This plate is the base of a hoist drive on a gantry's carriage. Take the seat on the carriage as z = 0, the pinion's axis as x = 0 at z = 130 mm, and the front of the upright gearbox wall as y = 0. The wall is 240 mm wide and 25.4 mm thick; two 12.7 mm ribs at x = ±106 run back from it to y = 175. Between them the gearbox hangs down to z = 35. The carriage offers room for a seat from y = -18 to 204 and x = ±180. The pinion, centred near y = -55, meets its rack at x = -42 and sees up to 25.9 kN vertically, either way, with 9.2 kN of thrust along y and 10 kN toward +x, off the rack. Two M8 jack screws on the carriage bear on the foot's +x edge. The drive must shift 2 mm each way along x to set the backlash, and stand square after welding. Ten a year.

The foot must hold a tipping load and still slide for adjustment. It is a laser-cut S235 plate, 304 x 200 mm, welded under wall and ribs.

- It starts 8 mm ahead of the wall, which leaves room for a weld on the front.
- Four M12 bolts stand at x = ±129, outside the ribs, where a spanner reaches them. They are at y = 52 and 167. At full shift their 26.6 mm flange heads come within about 1 mm of the ribs, so beside them the ribs are welded to the foot on the inside only.
- When the pinion is pushed upward the foot tips about its rear edge, 247 mm from the load. The teeth's thrust, 130 mm up, tips it the same way. Together they load the front bolts with about (25.9 x 247 + 9.2 x 130) / 289 = 26 kN each. The push off the rack and the load's 42 mm offset add (25.9 x 42 + 10 x 130) / (4 x 129) = 5 kN to the one nearer the rack. That makes 31 kN, within an M12 of class 8.8.
- The holes are slots, 13.5 mm wide with 4 mm between end centres along x, for the 2 mm each way. The jack screws set the backlash and keep the 10 kN from sliding the foot out of mesh.

Welding distorts the plate, so 1 mm is milled off the underside afterwards, square to the gearbox's face. That leaves 18.05 mm of the 19.05 mm stock, well under the gearbox.

The part in CadQuery (millimetres):

```python
"""Z drive foot, as milled: its underside lies on z = 0, and y counts from its front edge, 8 mm ahead of the wall's front."""

import cadquery as cq

BOTH = (1, -1)
CLEAR = {3: 3.4, 4: 4.5, 6: 7, 8: 9, 10: 11, 12: 13.5, 14: 16, 16: 18, 20: 22, 24: 26}  # ISO 273


def pm(*values):
    return [s * v for v in values for s in BOTH]


def grid(xs, ys, zs=0):
    xs, ys, zs = (v if isinstance(v, (list, tuple)) else [v] for v in (xs, ys, zs))
    return [(x, y, z) for x in xs for y in ys for z in zs]


T19 = 19.05
EDGE_BREAK = 0.4  # on the open cut edges of plates and tubes that are too large to tumble
SEAT_CUT = 1  # milled off the straightened weldments where roller blocks and drives are seated
MESH_SLOT = 4
Z_FOOT = (304, 200, T19 - SEAT_CUT)
Z_FOOT_SCREWS = grid(pm(129), [60, 175])


def blank(plate, x=0, y=0, r=5):
    l, w, t = plate
    return cq.Workplane("XY").center(x, y).rect(l, w).extrude(t).edges("|Z").fillet(r)


# the slots set the backlash
slots = (
    cq.Workplane("XY")
    .pushPoints(Z_FOOT_SCREWS)
    .slot2D(MESH_SLOT + CLEAR[12], CLEAR[12])
    .extrude(Z_FOOT[2])
)

result = (
    blank(Z_FOOT, y=Z_FOOT[1] / 2)
    .cut(slots)
    .faces("<Z or >Z")
    .edges()
    .chamfer(EDGE_BREAK)
)
```
